The two bodies of an articulated mower twist about a horizontal tube. This part joins the tube rigidly to the rear body's plastic wall. All positions are from the tube's axis.

- Tube: stainless steel 304, 29.94 mm outside.
- Wall: four bosses for 4.8 mm screws, 68 mm apart sideways and 32 mm in height.
- An O-ring in a recess of 39 mm diameter in the wall seals on the part's rear face.
- A bush's flange, 42 mm across, runs against its front face.
- Rubber buffers of 18 mm diameter stand 62 mm to each side and must stay clear.
- Load: 24 Nm, which tips the tube up or down.
- Wet grass and hose water.
- 2,000 a year.

Both faces have work to do, one for an O-ring and one for a bush, so I want flat sheet with its rolled surface left alone. Stainless steel 304 welds to the tube and doesn't rust. Laser cutting makes the outline and all holes without a tool, and tumbling takes off the burr.

The plate is 86 x 52 mm, which leaves 9 and 10 mm from the screws' centres to the edges and 10 mm to each buffer. The screw holes are 5.5 mm. The middle hole is 30.2 mm, so the tube drops in with a quarter of a millimetre to spare for welding.

The 24 Nm leaves the tube as twist in the plate, half to each side. At 5 mm thick that gives 3 × 12,000/(52 × 5²) = 28 MPa, far below the 115 or so at which the steel yields in shear, so the plate isn't bent for good.

CAD program (OpenSCAD, mm):

```openscad
// Pivot flange.

$fn = 96;

clear_5 = 5.5;
pivot_d = 30;
pivot_flange_t = 5;
pivot_pitch = [68, 32];
corner_r = 6;
eps = 0.01;

module rounded_rectangle(size, r) {
    offset(r = r)
        square([size[0] - 2 * r, size[1] - 2 * r], center = true);
}

linear_extrude(height = pivot_flange_t)
    difference() {
        rounded_rectangle([pivot_pitch[0] + 18, pivot_pitch[1] + 20], corner_r);
        circle(r = pivot_d / 2 + 0.1);
        for (x = [-1, 1], y = [-1, 1])
            translate([x * pivot_pitch[0] / 2, y * pivot_pitch[1] / 2])
                circle(d = clear_5);
    }
```
